Keep a lead battery from sliding on the steel floor of a slope mower. The battery measures 222 × 93 mm at its base, is 175 mm high and weighs 9.3 kg. It stands on an 8 mm rubber mat, and a strap over its top holds it down; this part has to hold its foot on all four sides. The machine works on 40° banks in any direction, with jolts, and rain can reach the floor. The battery is lifted in and out from above. Three are fitted to each machine, so 900 are needed a year.

On a 40° bank the battery pushes sideways with 9.3 × 9.81 × sin 40° = 59 N, and with a few times that in a jolt. A low rim is enough, because the strap already stops tipping.

The tray is one piece of 2 mm DC01 sheet, laser-cut and folded up on four sides, and welded to the floor. Inside it measures 223 × 94 mm, which leaves 0.5 mm of play round the battery: enough to lower it in, too little for it to hammer.

The walls are 26 mm high. Sheet and mat take up 10 mm of that, so 16 mm grips the battery itself.

Each wall stops short of its neighbour and leaves a gap of almost 6 mm at every corner. The folds need no corner welding, and rainwater runs out instead of standing round the battery. Powder coat protects the tray together with the chassis.

The part in FreeCAD (millimetres):

```python
"""Battery tray."""

import math
import FreeCAD as App
import Part
from FreeCAD import Vector

SHEET = 2
BATTERY = (222, 93, 175)
TRAY_H = 26
TRAY_PLAY = 0.5


def polar(r, angle, about=(0, 0)):
    return (about[0] + r * math.cos(math.radians(angle)), about[1] + r * math.sin(math.radians(angle)))


def heading(a, b):
    return math.degrees(math.atan2(b[1] - a[1], b[0] - a[0]))


def fold(a, b, t, wall):
    """Bends a wall up from the edge a to b of a sheet, to the left of that edge. wall: its length beyond the bend."""
    length, r = math.dist(a, b), t
    centre = t + r
    top = centre + wall
    s = math.sqrt(0.5)
    section = Part.Wire([
        Part.Arc(Vector(0, 0, 0), Vector(0, centre * s, centre - centre * s), Vector(0, centre, centre)).toShape(),
        Part.makeLine(Vector(0, centre, centre), Vector(0, centre, top)),
        Part.makeLine(Vector(0, centre, top), Vector(0, r, top)),
        Part.makeLine(Vector(0, r, top), Vector(0, r, centre)),
        Part.Arc(Vector(0, r, centre), Vector(0, r * s, centre - r * s), Vector(0, 0, t)).toShape(),
        Part.makeLine(Vector(0, 0, t), Vector(0, 0, 0)),
    ])
    flange = Part.Face(section).extrude(Vector(length, 0, 0))
    corners = [e for e in flange.Edges if abs(e.CenterOfMass.z - top) < 1e-4 and abs(e.Length - t) < 1e-4]
    flange = flange.makeFillet(2, corners)
    edge = App.Placement(Vector(a[0], a[1], 0), App.Rotation(Vector(0, 0, 1), heading(a, b)))
    return flange.transformed(edge.toMatrix())


x, y = (size / 2 + TRAY_PLAY - SHEET for size in BATTERY[:2])
corners = [(-x, -y), (-x, y), (x, y), (x, -y)]
base = Part.makeBox(2 * x, 2 * y, SHEET, Vector(-x, -y, 0))
walls = []
for a, b in zip(corners, corners[1:] + corners[:1]):
    walls.append(fold(polar(2, heading(a, b), a), polar(-2, heading(a, b), b), SHEET, TRAY_H - 2 * SHEET))

result = base.multiFuse(walls).removeSplitter()
Part.show(result)
```
